Both legs of a walking toy robot swing on one axle through its two-part plastic gearbox. Design that axle.

Positions are measured along it from the gearbox's parting face.
- Each gearbox half grips it in a bore of 3.45 mm, from 7.3 to 10.1 mm out.
- At the parting face the halves leave a round recess 4.6 mm across and 0.5 deep in each.
- Each leg has a bearing of 3.6 mm, from 15.9 to 18.6 mm out. Its bore is open beyond that.
- The legs rock 6° each way, 75 times a minute, in grease.
- Worst loads: 70 N down on one leg, 25.4 mm out; or 10 N sideways on a foot, 87.5 mm below the axle.
- It must not creep sideways, and it also lines up the two halves.
- 100,000 a year.

Strength decides the steel. The pin is an overhung beam, held at about 8.7 mm from the middle. With 70 N at 25.4 mm, the moment is 70 × 16.7 = 1,170 N mm, and a 3.5 mm round sees 280 MPa. The sideways push gives 10 × 87.5 = 875 N mm, or 208 MPa. Soft wire would have little in hand and might stay bent, so the pin is 23MnB4, hardened and tempered.

It is 3.5 mm across: a press fit of 0.05 in the gearbox and 0.1 free in the legs. At 46 mm long it passes each leg bearing by more than 4 mm.

A collar in the middle, 4.5 mm across and 1 mm thick, fills the recess. The halves trap it, so the pin cannot creep. Cold heading forms the collar from wire without cutting, which suits 100,000 a year. Both ends have a 0.3 mm chamfer to start them in their bores, and the pin is nickel-plated.

The part in FreeCAD (millimetres):

```python
"""Hip pin."""

import FreeCAD as App
import Part
from FreeCAD import Vector

LEAD_IN = 0.3
HIP_PIN = 3.5
PIN_COLLAR = 1
PIN_COLLAR_T = 1


def steel_pin(d, length, collar):
    """collar: its diameter, and where it begins and ends."""
    pin = Part.makeCylinder(d / 2, length, Vector(0, 0, -length / 2))
    pin = pin.makeChamfer(LEAD_IN, [e for e in pin.Edges if isinstance(e.Curve, Part.Circle)])
    collar_d, a, b = collar
    ring = Part.makeCylinder(collar_d / 2, b - a, Vector(0, 0, a))
    return pin.fuse(ring).removeSplitter()


result = steel_pin(HIP_PIN, 46, (HIP_PIN + PIN_COLLAR, -PIN_COLLAR_T / 2, PIN_COLLAR_T / 2))
Part.show(result)
```
